Lower half of a valve's switch box. Datum: shaft axis at the underside; x along the box. 3,000 a year.
- Shaft: 10 mm, with an O-ring centred at z = 4 mm. Its flanged bush, 12 mm outside, fills z = 8 to 14.
- Bracket below: four M8 x 16 screws on a 57.2 mm square, through 4.5 mm of sheet and washer.
- Two stacked microswitches on M3 screws at (-23.4, 13.0) and (-4.4, 28.3), seat z = 21.5.
- Terminal strip, 61 mm long across the box, on M2.5 screws at (42, ±16), seat z = 27.
- Two M4 earth screws at (55, 21) and (56, -16), z = 16, on bare metal.
- Cover: joint at z = 41, with a 2.5 mm deep centring lip, 105.5 x 81.5 mm, centred at x = 14. Four M4 screws at x = -41 and 69, y = ±39; 2 mm sealing cord.
- Cable entries M20 x 1.5 with face seals: one to the front, one to the +x end, z = 21.
- Outdoors, hosed down, IP67.

So many posts at set heights make this a casting: A380, die cast, machined at the fits and powder coated, with the earth seats left bare.

The wall is 3.5 mm with 2° draft. Posts rise from the floor to each seat, filleted at their feet. The M8 bosses are 20 mm high and their drillings stop at 15.6 mm, so no screw opens a way in for water.

At the joint a rim widens the wall by 2.5 mm. That makes room for a groove, 2.6 mm wide and 1.5 mm deep, which squeezes the 2 mm cord by a quarter. The cover screws stand in ears outside the groove, so they need no seals.

Under the bush the shaft's O-ring runs in a 10.2 mm bore with a 20° lead-in. Each cable entry has a 30 mm boss with a flat face for its seal.

The groove is cast without draft, a risk for release from the die.

CAD program (CadQuery, mm):

```python
"""Box base."""

import math
import cadquery as cq

CENTRE = [(0, 0)]
PITCH = {2.5: 0.45, 3: 0.5, 4: 0.7, 5: 0.8, 6: 1, 8: 1.25}  # metric coarse


def corners(x, y):
    return [(x, y), (-x, y), (-x, -y), (x, -y)]


GROOVE_W, GROOVE_DEEP = 2.6, 1.5  # for a 2 mm cord in a face
SEAL_GAP = 0.2
RING_LEAD = dict(length=1.2, angle=20, blend=1)  # ISO 3601-2 lead-in at the floor of a bush's seat; the O-rings go in greased
BOX_BOLTS = corners(28.6, 28.6)  # 2.25 inch square
BOX_X = 14
BOX_L = 112
BOX_W = 88
BOX_R = 24
WALL = 3.5
SEAM = 41
DRAFT = 2
RIM, RIM_T = 2.5, 4
MOUTH = -3.2
LIP_H = 2.5
BOX_SEAL = -0.4  # the seal's middle, from the wall's outline
EARS = [(BOX_X + x, y) for x, y in corners(55, 39)]
EAR_D = 11
EAR_LOW = 24
ENTRY_Z = 21
ENTRY_BOSS = 30
ENTRY_D = 20
ENTRY_DEEP = 22
ENTRIES = [cq.Plane((51, -48, ENTRY_Z), (1, 0, 0), (0, -1, 0)), cq.Plane((73, 0, ENTRY_Z), (0, 1, 0), (1, 0, 0))]
BOLT_THREAD = 13.5
BOLT_BOSS = 20
BASE_BOSS = 14
SHAFT_D = 10
BASE_BUSH = 12
BASE_BUSH_L = 6
HUB_Z = 20.3
HUB_L = 11.4
STACK_TOP = HUB_Z + 2 * HUB_L + 0.2
SWITCH_T = 10.3
SWITCH_HOLES = [(-11.1, 5.15), (11.1, -5.15)]
SWITCH_ANGLE, SWITCH_Z = 104, (HUB_Z + STACK_TOP) / 2 - SWITCH_T
SWITCH_AT = (
    cq.Location((0, 0, 0), (0, 0, 1), SWITCH_ANGLE - 90)
    * cq.Location((-8.5, 23.41, SWITCH_Z + SWITCH_T))
    * cq.Location((0, 0, 0), (1, 0, 0), 180)
)
SWITCH_POSTS = [(SWITCH_AT * cq.Location((x, y, 0))).toTuple()[0][:2] for x, y in SWITCH_HOLES]
STRIP_X = 42
STRIP_Z = 27
POLE_PITCH = 8
STRIP_POSTS = [(STRIP_X, side * 2 * POLE_PITCH) for side in (-1, 1)]
EARTHS, EARTH_Z = [(55, 21), (56, -16)], 16  # one screw for the earth wire from the actuator's solenoid valve, one for the supply's
POST_THREAD, EAR_THREAD = 7.5, 9.5
UNDER = cq.Plane((0, 0, 0), (1, 0, 0), (0, 0, -1))


def level(z):
    return cq.Plane((0, 0, z), (1, 0, 0), (0, 0, 1))


def rod(d, start, end, at=CENTRE, on=level(0)):
    return cq.Workplane(on).workplane(offset=start).pushPoints(at).circle(d / 2).extrude(end - start)


def tapped(body, d, deep, at, on):
    """Blind metric threads in the face on, drilled a little over 1.5 pitches deeper."""
    return body.cut(rod(d, 0, -deep, at, on)).cut(rod(d - PITCH[d], 0, -deep - 1.7 * PITCH[d], at, on))


def spun(*points):
    """A solid of revolution about z from (r, z) corners; a third number rounds that corner."""
    outline = [p[:2] for p in points]
    section = cq.Sketch().polygon(outline + outline[:1])
    for r, z, radius in [p for p in points if len(p) == 3]:
        section = section.reset().vertices(cq.NearestToPointSelector((r, z, 0))).fillet(radius)
    return cq.Workplane("XZ").placeSketch(section.reset()).revolve(360, (0, 0, 0), (0, 1, 0))


def lean(height, angle=DRAFT):
    return abs(height) * math.tan(math.radians(angle))


def seal_bore(journal, deep, length, angle, blend):
    """The bore that a journal's O-ring runs in, down from its lead-in at z = 0."""
    r = (journal + SEAL_GAP) / 2
    return spun((0, 0), (r + lean(length, angle), 0), (r, -length, blend), (r, -deep), (0, -deep))


def post(d, foot, top, angle=DRAFT):
    """A drafted boss with a fillet at its foot."""
    root, sunk = d / 2 + lean(top - foot, angle), foot - math.copysign(0.5, top - foot)
    return spun((0, sunk), (root + 1.2, sunk), (root + 1.2, foot), (root, foot, 1), (d / 2, top), (0, top))


def box_outline(grow=0):
    return (
        cq.Sketch()
        .push([(BOX_X, 0)])
        .rect(BOX_L + 2 * grow, BOX_W + 2 * grow)
        .reset()
        .vertices()
        .fillet(BOX_R + grow)
        .reset()
    )


def slot(x, y, dx, dy, d):
    """A slot centred on (x, y), with the middle of one end (dx, dy) from there."""
    return cq.Sketch().push([(x, y)]).slot(2 * math.hypot(dx, dy), d, math.degrees(math.atan2(dy, dx))).reset()


def drafted(outline, start, end, angle=DRAFT):
    return cq.Workplane(level(start)).placeSketch(outline).extrude(end - start, taper=angle)


def ears(body, start, end):
    for x, y in EARS:
        dx, dy = math.copysign(3.5, x), math.copysign(3, y)
        body = body.union(drafted(slot(x - dx, y - dy, dx, dy, EAR_D), start, end, 1.5))
    return body


def box_base_casting(stock=0):
    top = SEAM + stock
    room = drafted(box_outline(-WALL), top, WALL).faces("<Z").edges().fillet(2)
    for at, d, height in ((CENTRE, 19, BASE_BOSS + stock), (BOX_BOLTS, 14, BOLT_BOSS), (SWITCH_POSTS, 7, SWITCH_Z), (STRIP_POSTS, 6, STRIP_Z), (EARTHS, 8, EARTH_Z + stock)):
        for x, y in at:
            room = room.cut(post(d, WALL, height).translate((x, y, 0)))
    for x, y in BOX_BOLTS[1:3]:  # these two bosses run into the corners
        dy = math.copysign(3.2, y)
        room = room.cut(drafted(slot(x - 4, y + dy, 4, -dy, 14.2), BOLT_BOSS, 0, -DRAFT))

    base = drafted(box_outline(), top, 0).faces("<Z").edges().fillet(4)
    base = base.union(drafted(box_outline(RIM), top, SEAM - RIM_T))
    base = ears(base, top, EAR_LOW)
    for entry in ENTRIES:
        boss = spun((0, stock), (ENTRY_BOSS / 2, stock), (ENTRY_BOSS / 2 + 0.6, -ENTRY_DEEP), (0, -ENTRY_DEEP))
        base = base.union(cq.Workplane(obj=boss.val().moved(entry.location)))
    base = base.cut(room)

    floor = SEAM - GROOVE_DEEP
    groove = drafted(box_outline(BOX_SEAL + GROOVE_W / 2), floor, floor + 3, 0).cut(
        drafted(box_outline(BOX_SEAL - GROOVE_W / 2), floor, floor + 3, 0)
    )
    return base.cut(groove)


base = box_base_casting()
base = base.cut(drafted(box_outline(MOUTH), SEAM - LIP_H - 0.5, SEAM, 0))
base = base.cut(rod(BASE_BUSH, BASE_BOSS - BASE_BUSH_L, BASE_BOSS))
base = base.cut(seal_bore(SHAFT_D, BASE_BOSS, **RING_LEAD).translate((0, 0, BASE_BOSS - BASE_BUSH_L)))
for entry in ENTRIES:
    base = base.cut(rod(ENTRY_D, 0, -ENTRY_DEEP, on=entry))
base = tapped(base, 8, BOLT_THREAD, BOX_BOLTS, UNDER)
base = tapped(base, 4, EAR_THREAD, EARS, level(SEAM))
base = tapped(base, 3, POST_THREAD, SWITCH_POSTS, level(SWITCH_Z))
base = tapped(base, 2.5, POST_THREAD, STRIP_POSTS, level(STRIP_Z))
base = tapped(base, 4, POST_THREAD, EARTHS, level(EARTH_Z))

result = base
```
